- Joins the metal end cap of a vacuum capacitor to its glass wall, as part of the vacuum envelope and of the current path at 13.56 MHz.
- Datum: the underside of the cap's flange, positive towards the glass.
- Cap: flange 75 mm in diameter resting at 0, with a centring step 57.95 mm in diameter that reaches 0.5 mm below it.
- Glass: borosilicate rings, expansion 3.3e-6 per K, fused to both faces of the metal at 86 mm diameter. They occupy 27.5 to 32 mm.
- A moving electrode 73 mm in diameter comes down to 7.5 mm inside, at up to 6.5 kV. Keep 3 mm from it.
- Air at 1 bar outside, vacuum inside; the end load through the seal is 588 N.
- Made hot, then used from −20 to 87 °C.
- 1,000 a year.

Copper carries the current well but expands five times as much as this glass, so a stiff rim would crack it. I let the rim yield. It thins to 0.04 mm at the tip and is 0.09 mm thick where it leaves the glass, 3 mm on. There the end load gives 588 / (π × 86 × 0.09) = 24 MPa, below the 60 or so of soft copper.

I spin it from 1 mm oxygen-free copper, then turn the flare and rim thin on a plug. The body is 81.5 mm outside, so its 79.5 mm bore stays 3.25 mm from the moving electrode. It flares to the 86 mm rim over 12 mm, with 15 mm radii at both bends, which a spinning roller can follow.

An inward floor with a 58 mm hole takes the cap's step. The cap's flange covers most of that floor and backs it against the air. The outside is painted, except where it is joined.

CAD program (OpenSCAD, mm):

```openscad
// Seal skirt. z = 0 is the outer face of its floor, 1 mm below the underside of the cap's flange; z rises towards the glass.
// SKIRT_Z and GLASS_Z are measured from the outer face of the end cap.

$fn = 240;

SEAL_WALL = 1;
SEAL_R = 3;
FLARE_R = 15;
FEATHER_L = 6;
FEATHER_ROOT = 0.14;
FEATHER_TIP = 0.04;
FEATHER_IN = 3;  // the thinned rim leaves the glass 0.09 thick
SKIRT_Z = 19.5;
SKIRT_D = 81.5;
SKIRT_RIM_D = 86;
SKIRT_FLARE = 12;
SKIRT_HOLE = 58;
BEAD_L = 4.5;
GLASS_Z = 52.5;
SKIRT_L = GLASS_Z - BEAD_L + FEATHER_IN - SKIRT_Z;

function unit(v) = v / norm(v);
function reversed(list) = [for (i = [len(list) - 1 : -1 : 0]) list[i]];

// Points of the arc of radius r that rounds corner p between its neighbours a and b.
function fillet(a, p, b, r) =
    let (
        u = unit(a - p),
        v = unit(b - p),
        half = acos(u * v) / 2,
        centre = p + unit(u + v) * r / sin(half),
        start = p + u * r / tan(half) - centre,
        turn = (u[1] * v[0] - u[0] * v[1] > 0 ? 1 : -1) * (180 - 2 * half),
        from = atan2(start[1], start[0]),
        steps = ceil(abs(turn) * $fn / 360)
    )
    [for (i = [0 : steps]) centre + r * [cos(from + turn * i / steps), sin(from + turn * i / steps)]];

// The profile of a round piece, from corners [diameter, z] or [diameter, z, fillet radius].
module half_section(corners) {
    n = len(corners);
    pts = [for (c = corners) [c[0] / 2, c[1]]];
    polygon([
        for (i = [0 : n - 1])
            each len(corners[i]) > 2
                ? fillet(pts[(i + n - 1) % n], pts[i], pts[(i + 1) % n], corners[i][2])
                : [pts[i]]
    ]);
}

// Outside and inside of a copper shell that flares and thins to a feather edge, which yields as the glass on it cools.
function seal_faces(d, rim_d, length, flare) =
    let (root = length - FEATHER_L)
    [
        [[d, root - flare, FLARE_R], [rim_d + 2 * FEATHER_ROOT, root, FLARE_R], [rim_d + 2 * FEATHER_TIP, length]],
        [[d - 2 * SEAL_WALL, root - flare, FLARE_R], [rim_d, root, FLARE_R], [rim_d, length]]
    ];

skirt_faces = seal_faces(SKIRT_D, SKIRT_RIM_D, SKIRT_L, SKIRT_FLARE);
SKIRT_OUTSIDE = skirt_faces[0];
SKIRT_INSIDE = skirt_faces[1];

module skirt() {
    rotate_extrude()
        half_section(concat(
            [[SKIRT_HOLE, 0], [SKIRT_D, 0, SEAL_R]],
            SKIRT_OUTSIDE,
            reversed(SKIRT_INSIDE),
            [[SKIRT_D - 2 * SEAL_WALL, SEAL_WALL, SEAL_R - SEAL_WALL], [SKIRT_HOLE, SEAL_WALL]]
        ));
}

skirt();
```
